A safety scanner hangs inside the steel nose guard of a driverless truck. Design what holds it there. Its aim matters: a tilt of a tenth of a degree is already too much.

The scanner weighs 1.2 kg, with its mass about 55 mm in front of its flat back. The back has two M5 threads, 73 mm apart on a level line and 10 mm deep. The guard's side walls are 4 mm steel, 168 mm apart inside, with the scanner midway between them. Behind the scanner's back there are 17 mm to the truck's skirt. Its cable crosses 47 mm above the line of the threads. Count on shocks of 10 g when the truck hits a floor joint.

The scanner goes in before the guard is bolted to the truck. Four M8 screws hold the guard, through 9 mm holes in the skirt, 132 mm apart across the truck and 215 mm apart in height. 100 a year.

The simplest stiff support is a flat bar from wall to wall, welded at both ends: S235, 168 x 44 x 8 mm, laser-cut. It fits the guard's inside width, so it needs no brackets of its own.

The scanner hangs out in front and twists the bar. At 10 g, measured from the bar's middle, that is 1.2 × 98 N × 59 mm = 6.9 N·m, half to each end. Over 84 mm an 8 x 44 mm section turns by about 0.03°, well within the tenth of a degree.

That is the shock alone. As welded, the bar doesn't hold the aim: a tenth of a degree is only 0.08 mm over its 44 mm of height, and even careful welding can leave it 0.3° off. The bar has no adjustment, so the aim is set where the guard meets the skirt: with the screws loosened, slotted steel shims go in from the side, at the guard's upper or lower pair of screws. Over 215 mm, each 0.1 mm of shim tips the scanner by 0.03°, and 1.2 mm makes up for 0.3°. The play in the skirt's 9 mm holes would level it across the truck by only 0.2° either way: 0.5 mm at each screw, 126 mm from the middle of the four. The skirt's designer is therefore asked for 10 mm holes, which give 0.45°, with washers under the screws' heads. A 1.6 mm washer and 1.2 mm of shim take 2.8 mm of a screw's length, so the guard's screws are to be M8 x 20 instead of M8 x 16. Measure the aim with the truck on its wheels and the screws tight, before the scanner is relied on.

The bar reaches 22 mm above and below the screw line, so the cable passes over it freely. Two M5 holes, 73 mm apart, are countersunk from the rear. The back stays flush, and 9 mm remain to the skirt. With 8 mm of plate, a 16 mm screw enters the scanner by 8 mm and doesn't reach the bottom of its thread.

The part in build123d (millimetres):

```python
"""Scanner mount. The scanner's aim is set with shims between guard and skirt."""

import functools
from build123d import *

CLEAR = {3: 3.4, 4: 4.5, 5: 5.5, 6: 6.6, 8: 9, 10: 11, 12: 13.5, 16: 17.5}  # ISO 273 medium
GUARD_HALF = 88
GUARD_T = 4
GUARD_BACK_T = 8
SCANNER_SCREWS = (-36.5, 36.5)


def facing(at, way):
    """A place whose z points along way."""
    return Plane(origin=at, z_dir=way).location


def revolved(profile, chamfers=()):
    """A body of revolution about z from its half section (r, z); chamfers: (r, z, size) at its corners."""
    with BuildPart() as part:
        with BuildSketch(Plane.XZ) as section:
            with BuildLine():
                Polyline(*profile, close=True)
            make_face()
            for r, z, size in chamfers:
                chamfer(section.vertices().sort_by_distance((r, z, 0))[0], size)
        revolve(axis=Axis.Z)
    return part.part


@functools.cache
def sunk(d, depth):
    """A clearance hole down from z = 0, countersunk for ISO 10642."""
    r, head = CLEAR[d] / 2, 1.12 * d
    return revolved([(0, 0), (head, 0), (r, r - head), (r, -depth), (0, -depth)])


def cut(shape, places=(Location(),)):
    """Takes shape out of the part at hand, at each place."""
    add([place * shape for place in places], mode=Mode.SUBTRACT)


with BuildPart() as mount:
    with BuildSketch(Plane.YZ):
        Rectangle(2 * (GUARD_HALF - GUARD_T), 44)
    extrude(amount=-GUARD_BACK_T)
    cut(sunk(5, GUARD_BACK_T), [facing((0, y, 0), (1, 0, 0)) for y in SCANNER_SCREWS])

result = mount.part
```
